A flooded rotor drives a propeller through this part at 5,000 rpm in fresh or salt water, with 6 N of thrust either way and at most 0.1 N m, where the magnetic drive slips. It runs in two plastic bushes of 4 mm bore whose outward thrust faces are 34 mm apart, each with a 0.5 mm washer, and should have 0.3 mm of end float. From the inner face, the rotor lies inboard, with a 3 mm bore 4.1 mm deep that opens into a resin-filled 5 mm one; the propeller's hub starts 36.75 mm outboard, is 6 mm long with a 3.25 mm bore, and has a slot for a 1 x 6 mm pin centred 1 mm inside its face. Yearly need: 300.

Water-lubricated bushes want a smooth, rustproof journal. Ground 316 bar of 5/32 inch measures 3.97 mm, which gives 0.03 mm of play in the bushes with no grinding of ours. So the bar's surface stays as the journals.

Inboard, a knurl of 3.05 mm, 5 mm long, presses into the rotor and reaches on into the resin. The full shoulder beside it sets the rotor's place. A 3.2 mm groove for a clip outboard of the second washer limits the end float. The groove is 0.65 mm wide and the clip 0.6 mm thick, and inward thrust pushes the clip against the outboard wall. So that wall, at z = 47.5, sets the float: 47.5 - 0.6 - 11.6 - 34 - 2 x 0.5 = 0.3 mm, with the shoulder at z = 11.6. The clip's 0.05 mm of play lies inboard of it; on the outboard side it would make the float 0.35 mm.

The propeller end is 3 mm thick and 12 mm long, with M3 thread on its last 6 mm. A nut clamps the hub against the full 3.97 mm shoulder, with a washer on each side, and a cross pin carries the torque. At 0.1 N m the 3 mm section sees 19 MPa, before the pin hole's notch effect, and the pin 42 MPa in shear.

The part in CadQuery (millimetres):

```python
"""Side shaft. Its z points outboard, to the propeller, and the inner bush's thrust face lies at z = 12.25."""

import cadquery as cq

SLIP = 0.1  # play of a spigot in its bore
BREAK = 0.3  # broken edge
THIMBLE_FLOOR_T = 1.5
MOUNT_AT = -10
AIR_GAP = 0.5
DRY_DISC_T = 1.5
DRY_HUB_L = 4
DRY_AT = MOUNT_AT + AIR_GAP
THIMBLE_AT = DRY_AT + DRY_HUB_L + DRY_DISC_T + AIR_GAP
WET_AT = THIMBLE_AT + THIMBLE_FLOOR_T + AIR_GAP
CHAMBER_TOP = 13
SHAFT_D, SHAFT_PLAY, KNURL_D, KNURL_L = 4, 0.03, 3.05, 5  # ground 5/32 inch bar
BUSH_FLANGE_T = 0.75
SHIM_T = 0.5
END_FLOAT = 0.3
WET_T = CHAMBER_TOP - BUSH_FLANGE_T - END_FLOAT / 2 - SHIM_T - WET_AT
CLIP_GROOVE_D, CLIP_T = 3.2, 0.6  # DIN 6799
SHAFT_END_L, SHAFT_THREAD_L, SHAFT_RELIEF_W = 12, 6, 1.3
DRIVE_PIN_D = 1
DRIVE_PIN_AT = 1
WASHER_T = 0.5
TAIL_REACH = 21
NOSE_END = 24.5
CLIP_AT = NOSE_END + BUSH_FLANGE_T + END_FLOAT / 2 + SHIM_T
HUB_AT = 28


def ring(inner_d, outer_d, z0, z1):
    return cq.Workplane("XY", origin=(0, 0, z0)).circle(outer_d / 2).circle(inner_d / 2).extrude(z1 - z0)


reach = TAIL_REACH

d, shoulder, step = SHAFT_D - SHAFT_PLAY, WET_AT + WET_T, HUB_AT - WASHER_T + reach
end = step + SHAFT_END_L
shaft = (
    cq.Workplane("XZ")
    .polyline([
        (0, shoulder - KNURL_L),
        (KNURL_D / 2 - BREAK, shoulder - KNURL_L),
        (KNURL_D / 2, shoulder - KNURL_L + BREAK),
        (KNURL_D / 2, shoulder),
        (d / 2, shoulder),
        (d / 2, step),
        (3 / 2, step),
        (3 / 2, end - 0.4),
        (3 / 2 - 0.4, end),
        (0, end),
    ])
    .close()
    .revolve(360, (0, 0, 0), (0, 1, 0))
    .cut(ring(CLIP_GROOVE_D, SHAFT_D, CLIP_AT + reach - 0.05, CLIP_AT + reach + CLIP_T))  # the clip bears on the outboard wall, so its play lies inboard
    .cut(ring(2.35, SHAFT_D, end - SHAFT_THREAD_L - SHAFT_RELIEF_W, end - SHAFT_THREAD_L))  # relief of the M3 thread
)
drive_pin_hole = (
    cq.Workplane("YZ", origin=(0, 0, HUB_AT + DRIVE_PIN_AT + reach))
    .circle((DRIVE_PIN_D + SLIP / 2) / 2)
    .extrude(SHAFT_D, both=True)
)

result = shaft.cut(drive_pin_hole)
```
